This upright shaft carries a steered wheel leg under a field robot, taking 500 N m of steering torque and 11 kN fore and aft at a hub 405 mm below its datum, the top of the leg's 20 mm plate, which has a 60 mm bore and six M12 clearance holes on a 104 mm circle. Going up from there, it passes a 90 mm hole in a floor at 20 to 25 mm, a gear of 72 mm bore at 60 to 110 with a 20 x 12 x 45 key, a loose sleeve, two 70 mm tapered roller bearings 25 mm wide with outer faces at 155 and 290, an M70 x 2 nut, a 65 mm lip seal, and a coupling whose 52 mm slot grips it from 329 to 343. Two 14 mm hoses, an 8 mm drain and a 5 mm cable run through it; it goes in from below, and four are needed a year.

Everything threads on from above, so the diameters step down from bottom to top: 84, 72, 70 and 65 mm. The 128 mm flange is 17 mm thick, to stay under the floor at 20 mm, and is tapped M12 so the leg's screws enter from below. A 6 mm spigot centres the leg.

The 38 mm bore takes the two hoses with the cable between them and the drain to one side. Both its mouths are rounded to 2 mm, since sharp corners would chafe the hoses and the cable. Bending is worst at the lower bearing: 11 kN x 560 mm over 30,700 mm³ gives 200 MPa, so I choose 42CrMo4.

The bearing seats are 70 g6, so the cones slide on by hand and the nut can set them. Between the seats the shaft is relieved by 0.5 mm on the radius, which spares the lower cone a long tight path. It is turned from both ends, then the 7.5 mm deep keyway and the two flats are milled, and the whole is blackened.

CAD program (build123d, mm):

```python
"""Spindle."""

from math import cos, radians, sin
from typing import NamedTuple
from build123d import *

CUT = Mode.SUBTRACT
PITCH = {3: 0.5, 4: 0.7, 5: 0.8, 6: 1, 8: 1.25, 10: 1.5, 12: 1.75, 14: 2, 16: 2, 18: 1.5, 22: 1.5, 27: 2}  # M18 x 1.5, M22 x 1.5 and M27 x 2: oil ports
WAY = {"x": Vector(1, 0, 0), "y": Vector(0, 1, 0), "z": Vector(0, 0, 1)}
CENTRE = [(0, 0)]


class Tap(NamedTuple):
    """Threads of one size along an axis, entered at start."""

    d: float
    points: list
    axis: str
    start: float
    end: float
    blind: bool = False
    male: bool = False
    fine: float = 0

    @property
    def pitch(self):
        return self.fine or PITCH[self.d]


def ring(r, count, start=0):
    return [(r * cos(radians(start + 360 * k / count)), r * sin(radians(start + 360 * k / count))) for k in range(count)]


def both(v):
    return (-v, v)


def across(axis, at):
    return {"x": Plane.YZ.offset(at), "y": Plane.XZ.offset(-at), "z": Plane.XY.offset(at)}[axis]


def outline(points):
    """A closed outline; a third number rounds that corner."""
    with BuildSketch() as sketch:
        Polygon(*[p[:2] for p in points], align=None)
        for p in points:
            if len(p) == 3:
                fillet(sketch.vertices().sort_by_distance((*p[:2], 0))[0], p[2])
    return sketch.sketch


def rect(us, vs, r=0):
    corner = (r,) if r else ()
    return outline([(us[0], vs[0], *corner), (us[1], vs[0], *corner), (us[1], vs[1], *corner), (us[0], vs[1], *corner)])


def circles(d, points=CENTRE):
    with BuildSketch() as sketch:
        with Locations(*points):
            Circle(d / 2)
    return sketch.sketch


def slot(length, width, centre, angle=0):
    with BuildSketch() as sketch:
        with Locations(centre):
            SlotOverall(length, width, rotation=angle)
    return sketch.sketch


def pad(sketch, axis, start, end, mode=Mode.ADD):
    extrude(across(axis, min(start, end)) * sketch, abs(end - start), dir=WAY[axis], mode=mode)


def boss(d, points, axis, start, end):
    pad(circles(d, points), axis, start, end)


def holes(d, points, axis, start, end):
    pad(circles(d, points), axis, start, end, CUT)


def turned(profile, axis="z", mode=Mode.ADD):
    """Revolves a profile of (radius, height) about an axis through the origin."""
    plane = Plane(origin=(0, 0, 0), x_dir=WAY["y" if axis == "x" else "x"], z_dir=WAY["y" if axis == "x" else "x"].cross(WAY[axis]))
    revolve(plane * outline(profile), Axis((0, 0, 0), WAY[axis]), mode=mode)


def core_depth(tap):
    """How deep a blind thread is drilled."""
    return abs(tap.end - tap.start) + 3 * tap.pitch


def threaded(taps):
    for tap in taps:
        (boss if tap.male else holes)(tap.d, tap.points, tap.axis, tap.start, tap.end)
        if tap.blind:
            inward = 1 if tap.end > tap.start else -1
            holes(tap_drill(tap), tap.points, tap.axis, tap.start, tap.start + inward * core_depth(tap))


def tap_drill(tap):
    return round(tap.d - tap.pitch + 0.01, 1)


SPINDLE_Z = 695  # the face on which the spindle's flange sits
SPINDLE_BOLTS, SPINDLE_PILOT = ring(52, 6), 60
WELD_PLAY = 0.2  # of a spigot in a seat that is bored before its plate is welded
GEAR_Z = 755
GEAR_HUB = 50
GEAR_BORE = 72
GEAR_KEY = (20, 12, 45)
GEAR_KEY_DEPTH = (7.5, 4.9)
KEY_Z = GEAR_Z + GEAR_HUB / 2
JOURNAL = 70
BEARING_W = 25
LOWER_BEARING_Z, UPPER_BEARING_Z = 850, 985  # the back faces of the cones
SPINDLE_FLANGE_T, SPINDLE_BORE, SPINDLE_TOP, SPINDLE_NECK = 17, 38, 1038, 65
HOUSING_TOP = 1005
TANG_FLATS = 52
TANG_LENGTH = 14
GEAR_SEAT_R, CONE_SEAT_R = GEAR_BORE / 2 - 0.02, JOURNAL / 2 - 0.01  # sliding fits: gear and cones go on by hand
SPINDLE_PILOT_R = (SPINDLE_PILOT - WELD_PLAY) / 2
BORE_MOUTH_R = 2  # keeps the bore's mouths from chafing the hoses and the cable
SPINDLE_PROFILE = [(r, z - SPINDLE_Z, *radius) for r, z, *radius in [
    (SPINDLE_BORE / 2, SPINDLE_Z - 6, BORE_MOUTH_R), (SPINDLE_PILOT / 2 - 1, SPINDLE_Z - 6), (SPINDLE_PILOT_R, SPINDLE_Z - 5), (SPINDLE_PILOT_R, SPINDLE_Z),
    (64, SPINDLE_Z), (64, SPINDLE_Z + SPINDLE_FLANGE_T), (42, SPINDLE_Z + SPINDLE_FLANGE_T), (42, GEAR_Z), (GEAR_SEAT_R, GEAR_Z),
    (GEAR_SEAT_R, GEAR_Z + GEAR_HUB - 2), (CONE_SEAT_R, GEAR_Z + GEAR_HUB - 1), (CONE_SEAT_R, HOUSING_TOP - 4), (JOURNAL / 2 - 2, HOUSING_TOP - 2),
    (SPINDLE_NECK / 2, HOUSING_TOP - 2), (SPINDLE_NECK / 2, SPINDLE_TOP - 0.5), (SPINDLE_NECK / 2 - 0.5, SPINDLE_TOP), (SPINDLE_BORE / 2, SPINDLE_TOP, BORE_MOUTH_R)]]
RELIEF_R, RELIEF_RAMP, RELIEF_Z = JOURNAL / 2 - 0.5, 3, (LOWER_BEARING_Z + BEARING_W + 3, UPPER_BEARING_Z - BEARING_W - 3)  # between the cones' seats
SPINDLE_RELIEF = [(r, z - SPINDLE_Z) for r, z in [(CONE_SEAT_R, RELIEF_Z[1]), (RELIEF_R, RELIEF_Z[1] - RELIEF_RAMP), (RELIEF_R, RELIEF_Z[0] + RELIEF_RAMP), (CONE_SEAT_R, RELIEF_Z[0])]]
SPINDLE_TAPS = [Tap(12, SPINDLE_BOLTS, "z", 0, SPINDLE_FLANGE_T)]

top = SPINDLE_TOP - SPINDLE_Z
with BuildPart() as part:
    turned(SPINDLE_PROFILE)
    turned([(JOURNAL, SPINDLE_RELIEF[0][1]), *SPINDLE_RELIEF, (JOURNAL, SPINDLE_RELIEF[-1][1])], mode=CUT)
    pad(slot(GEAR_KEY[2], GEAR_KEY[0], (0, KEY_Z - SPINDLE_Z), 90), "x", GEAR_BORE / 2 - GEAR_KEY_DEPTH[0], GEAR_BORE, CUT)
    for s in (-1, 1):
        pad(rect(both(SPINDLE_NECK), (top - TANG_LENGTH - 0.5, top)), "x", s * TANG_FLATS / 2, s * SPINDLE_NECK, CUT)
    threaded(SPINDLE_TAPS)

result = part.part
```
